Design the fixed base of a belt-driven sliding table, 240 a year. The origin is front, centre, underside.

- Deck, with a 1 mm skin between it and the base: M6 at x ±40, y 90 and 330; 6 mm pins at (-40, 132) and (40, 292).
- Guide rail: 20 wide, 420 long, M5 at 60 pitch, at x -21, foot at z 12.
- Motor, hung below at (18, 395): pilot 38.1, M4 on a 47.14 square.
- Idler fork at (18, 29): slides in a way 34 wide, floor at z 5. M3 at y 14.5, x 18 ±12; its tension block at y 3.75, x 18 ±12.5.
- Belt clamp: two screws enter from the right at y 85 and 99, z 25.5.
- Home sensor: M3 at x 38, y 27 and 34, on z 17.5; lead goes down at y 49.5.
- End plates: M4 at x ±40, z 14.

The saddle, 92 long, passes at z 40 and travels 300, with 16 for a buffer at each end. It moves 9.5 kg. Silicone drips.

Rail, belt way and sensor ledge all run lengthwise, so one section serves them all. I extrude it in 6063-T6. Its area is about 1,230 mm², a third of the 96 x 39 mm block that milling would start from. The length is 92 + 300 + 2 x 16 = 424 mm.

Extrusion is not straight enough for a guide. The rail seat therefore has 0.5 mm of stock and is milled together with a 3 mm datum edge that the rail is pushed against. The rail's holes follow in the same set-up.

The belt's trough is only 5 mm thick at the floor, but the motor's four screws fall beside it, in metal 15 and 17.5 mm thick.

Side walls of 3.5 mm rise to z 39, 1 mm below the saddle, and keep silicone on the deck away from the rail and belt. Two 6.6 mm holes in the right wall let the clamp's screws in. A slot behind the sensor takes its lead down. In line with the sensor, at x 38, it would leave only 0.5 mm of metal beside the belt's trough, which the cutter can tear. The slot therefore lies at x 39: that leaves 1.5 mm, and the 3 mm lead still passes.

CAD program (CadQuery, mm):

```python
"""Y base."""

import cadquery as cq

SIDES = (-1, 1)


def both(half):
    return (-half, half)


PITCH = {3: 0.5, 4: 0.7, 5: 0.8, 6: 1, 8: 1.25, 10: 1, 12: 1.75}  # M10 is a fine thread here
DECK_DOWEL = (6, 16)
REAMING = 0.2
DRILL_POINT = 0.3  # length of a 118 degree point, in diameters
LEAD_IN = 0.5
THIN = 1
RAIL_W = 20
RAIL_PITCH, RAIL_END, SHOULDER = 60, 6, 3  # least distance of a hole from the end; height of the datum edge that a rail or block is pushed against


def rail_holes(length):
    count = int((length - 2 * RAIL_END) // RAIL_PITCH) + 1
    return [(k - (count - 1) / 2) * RAIL_PITCH for k in range(count)]


MOTOR_PILOT = 38.1
MOTOR_HOLES = 47.14
FLOOR = 8
TROUGH = 17
TROUGH_FLOOR = 5
ANCHOR_PITCH = 14
CLAMP_SCREW_Z = 25.5
KEY_WAY = 6.6
IDLER_END = 29
FORK_Z = 19.5
TAKE_UP = 2
FORK_SCREWS = [(14.5, y) for y in both(12)]
TENSIONER = (FORK_Z + TAKE_UP, IDLER_END)
TENSIONER_SCREWS = [(sum(TENSIONER) / 2, y) for y in both(12.5)]
SENSOR_END = 19
SENSOR_SCREWS = (7.5, 14.5)
FLAG_W = 14
FLAG_LEAD = 3.5
Y_LENGTH = 424
Y_TRAVEL = 300
Y_WIDTH = 96
Y_WALL_TOP = 39
Y_WALL, Y_SEAT, LEDGE, LEDGE_TOP = 3.5, 12, 35, 17.5
Y_RAIL_X = -21
Y_RAIL = 420
Y_BELT_X = LEDGE - TROUGH
Y_END_SCREW = (40, 14)
Y_HOME, Y_NOW = (Y_LENGTH - Y_TRAVEL) / 2, 92  # middle of the saddle
SADDLE = (138, 92)
Y_DRIVE = (Y_BELT_X, Y_LENGTH - IDLER_END)
Y_SENSOR = (38, Y_HOME - FLAG_LEAD + FLAG_W / 2 - SADDLE[1] / 2)
Y_DOWELS = [(s * Y_END_SCREW[0], Y_LENGTH / 2 + s * 80) for s in SIDES]
Y_DOWEL_SEAT = (DECK_DOWEL[0], DECK_DOWEL[1] - THIN)  # the deck's skin lies between the two halves


def drill(face, points, d, depth):
    """Holes along the normal of a workplane that looks into the material."""
    return face.pushPoints(points).circle(d / 2).extrude(depth)


def tap(face, points, size, depth):
    """Blind threaded holes, with the core drilled deeper than the thread."""
    core = drill(face, points, round(size - PITCH[size], 1), depth + 2 * PITCH[size])
    return drill(face, points, size, depth).union(core)


def bore(place, profile):
    """A turned hole that goes up from the underside; its profile is drawn in radius and depth."""
    return (
        cq.Workplane("XZ", origin=(place[0], place[1], 0))
        .polyline(profile)
        .close()
        .revolve(360, (0, 0), (0, 1))
    )


def ream(place, dowel, runout=0.5):
    """Blind hole for one half of a dowel pin; the drill goes a runout deeper than the reamer."""
    d, length = dowel
    core, drilled, chisel = d - REAMING, length / 2 + 0.1 + runout, 0.2
    point = DRILL_POINT * (core - chisel)
    lead = 0.3
    return bore(place, [
        (0, 0), (d / 2 + lead, 0), (d / 2, lead), (d / 2, drilled - runout),
        (core / 2, drilled - runout), (core / 2, drilled),
        (chisel / 2, drilled + point), (0, drilled + point),
    ])


def y_section():
    """The outline of the extruded base, in x z."""
    half, inside, trough = Y_WIDTH / 2, Y_WIDTH / 2 - Y_WALL, Y_BELT_X - TROUGH
    seat, datum = Y_RAIL_X - RAIL_W / 2, Y_RAIL_X + RAIL_W / 2
    return [(-half, 0), (half, 0), (half, Y_WALL_TOP), (inside, Y_WALL_TOP), (inside, LEDGE_TOP), (LEDGE, LEDGE_TOP), (LEDGE, TROUGH_FLOOR), (trough, TROUGH_FLOOR),
            (trough, Y_SEAT + SHOULDER), (datum, Y_SEAT + SHOULDER), (datum, Y_SEAT), (seat, Y_SEAT), (seat, FLOOR),
            (-LEDGE, FLOOR), (-LEDGE, LEDGE_TOP), (-inside, LEDGE_TOP), (-inside, Y_WALL_TOP), (-half, Y_WALL_TOP)]


part = cq.Workplane("XZ").polyline(y_section()).close().extrude(-Y_LENGTH)

# rail screws, right through the seat
rail_screws = [(Y_RAIL_X, Y_LENGTH / 2 + y) for y in rail_holes(Y_RAIL)]
part = part.cut(drill(cq.Workplane("XY"), rail_screws, 5, Y_SEAT))

# NEMA 23 pilot bore and four M4 holes
pilot = MOTOR_PILOT / 2
part = part.cut(bore(Y_DRIVE, [(0, 0), (pilot + LEAD_IN, 0), (pilot, LEAD_IN), (pilot, LEDGE_TOP), (0, LEDGE_TOP)]))
motor_screws = [(Y_DRIVE[0] + x, Y_DRIVE[1] + y) for x in both(MOTOR_HOLES / 2) for y in both(MOTOR_HOLES / 2)]
part = part.cut(tap(cq.Workplane("XY"), motor_screws, 4, 8))

# fork and tensioner screws, through the floor of the trough
idler_screws = [(Y_BELT_X + y, IDLER_END - x) for x, y in FORK_SCREWS + TENSIONER_SCREWS]
part = part.cut(drill(cq.Workplane("XY"), idler_screws, 3, TROUGH_FLOOR))

# holes in the wall beside the belt, through which the clamp's screws go in
key_ways = [(CLAMP_SCREW_Z, Y_NOW + y) for y in both(ANCHOR_PITCH / 2)]
part = part.cut(drill(cq.Workplane("ZY", origin=(Y_WIDTH / 2, 0, 0)), key_ways, KEY_WAY, Y_WIDTH / 2 - LEDGE))

# sensor screws and the slot beside them
sensor_screws = [(Y_SENSOR[1] + y, Y_SENSOR[0]) for y in SENSOR_SCREWS]
part = part.cut(tap(cq.Workplane("YX", origin=(0, 0, LEDGE_TOP)), sensor_screws, 3, 7))
part = part.cut(
    cq.Workplane("XY")
    .center(Y_SENSOR[0] + 1, Y_SENSOR[1] + SENSOR_END + 11 - 3)  # 1 further out than the sensor, to leave 1.5 beside the trough
    .slot2D(12, 5, 90)
    .extrude(LEDGE_TOP)
)

# foot screws and dowels
foot_screws = [(x, y) for x in both(Y_END_SCREW[0]) for y in (90, 330)]
part = part.cut(tap(cq.Workplane("XY"), foot_screws, 6, 11))
for place in Y_DOWELS:
    part = part.cut(ream(place, Y_DOWEL_SEAT))

# end screws
x, z = Y_END_SCREW
part = part.cut(tap(cq.Workplane("ZX"), [(z, -x), (z, x)], 4, 10))
part = part.cut(tap(cq.Workplane("XZ", origin=(0, Y_LENGTH, 0)), [(-x, z), (x, z)], 4, 10))

result = part
```
